Clip-on breakers and terminals in a dry indoor control cabinet hang on this top-hat rail, which is screwed to a flat plate and also serves as their earth bar. Measured from the plate and the rail's centre line, the devices seat 15 mm out on two burr-free outward lips, 35 mm over their edges and 1 mm thick, with walls 27 mm over their outsides; device hooks reach up to 3.5 mm behind the lips. M6 screws with 12 mm washers sit on the centre line 30, 305 and 555 mm from one end, each up to 5 mm off along the rail. The devices fill 560 mm, between ducts 600 mm apart. One device, 18 mm wide, may pull a lip outward with 100 N, and a fault sends 3 kA along the rail for one second. A press shop with no roll former and no hand finishing makes 100,000 a year.

The fault current sets the thickness. Steel takes about 50 A/mm² for one second, so 60 mm² is needed. Web and walls of 1.5 mm leave 74 mm² across a slot; 1 mm throughout would leave about 54.

The lips must still be 1 mm, so the rail is stamped from zinc-coated DX51D strip and its lips are then coined from behind. The same stroke rounds their edges to 0.2 mm, which removes the burr. A root radius of 1.2 mm leaves 2.8 mm of each lip's 4 mm overhang clear of the bend; longer hooks need some play behind the lip. At the bend the pull gives about 107 MPa, below an assumed yield of 140 MPa.

Slots of 18 × 6.2 mm let an M6 screw move 6 mm either way. Their 25 mm pitch puts one at each screw position. The length of 585 mm leaves 25 mm beyond the devices and 15 mm between the ducts, and each end is cut through the straight part of a slot.

CAD program (CadQuery, mm):

```python
"""Rail. The slotted rail along y, with y = 0 midway between its ends."""

from math import dist
import cadquery as cq

WIDTH = 35  # over the lips
HEIGHT = 15  # from the back to the lips' front face
TROUGH = 27  # outside the walls
THICKNESS = 1.5  # web and walls
BEND_RADIUS = 1.5  # inside, between web and walls
LIP_THICKNESS = 1  # +-0.04 at the edge; the whole lip is coined to it from behind
LIP_RADIUS = 1.2  # inside, behind the lips, where it leaves room for long hooks
EDGE_RADIUS = 0.2  # coined on the lips' edges, which must be free of burr
LENGTH = 585
SLOT_WIDTH = 6.2
SLOT_LENGTH = 18
SLOT_PITCH = 25
SLOT_COUNT = 24


def corners(body, across, height):
    """The two long edges of the body that lie so far apart at that height."""
    return body.edges("|Y").filter(
        lambda e: dist((abs(e.Center().x), e.Center().z), (across / 2, height)) < 0.01
    )


def hat_rail():
    """The top-hat rail along y, its back on z = 0 and its lips up."""
    channel = TROUGH - 2 * THICKNESS
    lip_rear = HEIGHT - LIP_THICKNESS
    # Trough and lips, less the channel
    half = [
        (TROUGH / 2, 0),
        (TROUGH / 2, lip_rear),
        (WIDTH / 2, lip_rear),
        (WIDTH / 2, HEIGHT),
        (channel / 2, HEIGHT),
        (channel / 2, THICKNESS),
    ]
    body = (
        cq.Workplane("XZ")
        .workplane(offset=-LENGTH / 2)
        .polyline(half + [(-x, z) for x, z in reversed(half)])
        .close()
        .extrude(LENGTH)
    )
    # Bends at the web, outside and inside
    body = corners(body, TROUGH, 0).fillet(BEND_RADIUS + THICKNESS)
    body = corners(body, channel, THICKNESS).fillet(BEND_RADIUS)
    # Bends at the lips, through which the wall thins evenly to the lip
    body = corners(body, channel, HEIGHT).fillet(LIP_RADIUS + THICKNESS)
    body = corners(body, TROUGH, lip_rear).fillet(LIP_RADIUS)
    # Edges that hooks and catches ride over
    return corners(body, WIDTH, HEIGHT).add(corners(body, WIDTH, lip_rear)).fillet(EDGE_RADIUS)


# Row of slots on the web's centre line
slots = (
    cq.Workplane("XY")
    .rarray(1, SLOT_PITCH, 1, SLOT_COUNT)
    .slot2D(SLOT_LENGTH, SLOT_WIDTH, 90)
    .extrude(THICKNESS)
)

result = hat_rail().cut(slots)
```
